In an electrical cabinet, a steel plate with all the switchgear is wired on the bench and then screwed in as a unit. Spacers on the cabinet's back panel receive it.

- Back panel: 2 mm sheet with folded lips that stand 18 mm above its inner face. The spacers stand on this face.
- Plate: 4 mm thick, with four 9 mm holes, 760 × 270 mm apart. Its front should lie level with the lips or up to 1 mm below them.
- Screws: M8 × 16 with button heads, put in from the front.
- Screw tips stand out 3 mm behind the plate and must not touch the panel.
- The wired plate weighs about 20 kg and hangs upright.
- 240 a year.

Each spacer carries about 50 N across its axis, so strength is no issue. It has to hold a thread, set a distance and weld well to thin sheet. A short tapped piece of round S235 bar does that; it is drilled, tapped M8 and parted in one holding.

The length is 13.5 mm. With the 4 mm plate that makes 17.5, half a millimetre below the lips, and it leaves over 10 mm behind the plate for the screw tips. The M8 × 16 screw enters 12 mm, one and a half diameters, and ends 1.5 mm before the panel, so it cannot push against the sheet and lift the weld.

At 18 mm outside, the spacer covers the plate's 9 mm hole with a ring 4.5 mm wide, enough if the holes sit a little off centre. It also gives a weld of 57 mm round its foot, which spreads the load over the 2 mm panel.

The model, in CadQuery:

```python
"""Gear spacer."""

import cadquery as cq

SPACER_L = 13.5

bore = 8
outside = 18
length = SPACER_L

ring = cq.Workplane("XY").circle(outside / 2).circle(bore / 2).extrude(length)

result = ring
```
